A ball screw pushes a robot's lifting frame upward. This part sits between the screw's end and the aluminium frame.

Depths are measured down from its seat, the floor of a 48 mm hole in the frame's underside.
- Four 5.5 mm holes on a 37 mm circle come through the frame from above, with 6 mm of metal under the screw heads.
- The screw ends in a 25 mm journal with a crown of 250 mm radius. A 9 mm cross hole lies 8 mm below the crown's tip. The screw must not turn, but the frame may tilt slightly on it.
- At the end of a downward overrun, the part must land on the screw nut's flange, 22 mm below the seat. Screw heads on that flange leave a 52 mm circle free.
- Thrust 6.3 kN, and 22 kN at the motor's limit, with 35 Nm of torque.
- 1,000 a year.

The crown touches almost at a point. At 6.3 kN on a 250 mm radius the contact pressure straight on the aluminium frame would be about 410 MPa, far too much for it. On steel, which is stiffer, it is about 640 MPa. The cup is turned from 42CrMo4, and its floor is induction hardened.

It is 22 mm tall, so its rim meets the nut's flange just where the overrun must end. Its 47.85 mm diameter fits the frame's hole with 0.15 mm of play and passes between the screw heads on the flange. The floor is 7 mm thick and spreads the thrust over a circle of about 18 mm in the middle of the seat. That presses the aluminium with about 25 MPa, and with 87 MPa at the motor's limit, which it bears.

The 26 mm bore leaves the journal 0.5 mm all round, so the frame can rock on the crown. An 8 mm hole runs across for a spring pin. The pin is 1 mm smaller than the screw's own hole, which stops rotation but not rocking. Four M5 threads, 12 mm deep, hold the cup up. They lie at 45 degrees to the cross hole and miss it.

The part in build123d (millimetres):

```python
"""Thrust cup."""

import math
from functools import cache
from build123d import *

CUT = Mode.SUBTRACT
PLAN, SIDE, FRONT = Plane.XY, Plane.YZ, Plane.XZ


def sin(degrees):
    return math.sin(math.radians(degrees))


def cos(degrees):
    return math.cos(math.radians(degrees))


def circle_of(count, diameter, start=0, centre=(0, 0)):
    return [(centre[0] + diameter / 2 * cos(start + 360 * k / count), centre[1] + diameter / 2 * sin(start + 360 * k / count)) for k in range(count)]


PITCH = {3: 0.5, 4: 0.7, 5: 0.8, 6: 1, 8: 1.25, 12: 1.75}
SCREW_Z = (104, 249)
JOURNAL_D = 25
THRUST_D, THRUST_Z, THRUST_BORE, THRUST_HOLES, CROSS_PIN_D, CROSS_PIN_Z = 48, (234, 256), JOURNAL_D + 1, circle_of(4, 37, 45), 8, 241
THRUST_FIT = THRUST_D - 0.15


def boss(d, start, end, at=((0, 0),), on=PLAN, mode=Mode.ADD):
    with Locations([on.location * Pos(x, y, (start + end) / 2) for x, y in at]):
        Cylinder(d / 2, abs(end - start), mode=mode)


def holes(d, start, end, at=((0, 0),), on=PLAN):
    boss(d, start, end, at, on, CUT)


def turned(profile, at=((0, 0),), on=PLAN, mode=Mode.ADD):
    """A revolved profile of (diameter, height) points."""
    solid = revolve(FRONT * outline([(d / 2, z) for d, z in profile]), Axis.Z, mode=Mode.PRIVATE)
    with Locations([on.location * Pos(x, y) for x, y in at]):
        add(solid, mode=mode)


def blind_taps(d, mouth, end, at=((0, 0),), on=PLAN):
    """Threads from mouth to end, drilled three pitches deeper."""
    way, core = math.copysign(1, end - mouth), d - PITCH[d]
    floor = end + way * 3 * PITCH[d]
    turned([(0, mouth), (d, mouth), (d, end), (core, end), (core, floor), (0, floor + way * 0.3 * core)], at, on, CUT)


def outline(points, radius=0):
    if sum(a[0] * b[1] - a[1] * b[0] for a, b in zip(points, [*points[1:], points[0]])) < 0:
        points = points[::-1]
    with BuildSketch() as sketch:
        Polygon(*points, align=None)
        if radius:
            fillet(sketch.vertices(), radius)
    return sketch.sketch


@cache
def make_thrust_cup():
    """Rocks on the screw's crown, and keeps the screw from turning by a cross pin. It ends an overrun downward on the nut's flange.
    Heights count up from the ground under the robot, with the lift raised; the seat is at 256."""
    (low, high), d = THRUST_Z, THRUST_FIT
    with BuildPart() as piece:
        turned([(0, SCREW_Z[1]), (THRUST_BORE, SCREW_Z[1]), (THRUST_BORE, low), (d, low), (d, high - 0.5), (d - 1, high), (0, high)])
        holes(CROSS_PIN_D, -d, d, [(0, CROSS_PIN_Z)], SIDE)
        blind_taps(5, high, high - 12, THRUST_HOLES)
    return piece.part


result = make_thrust_cup()
```
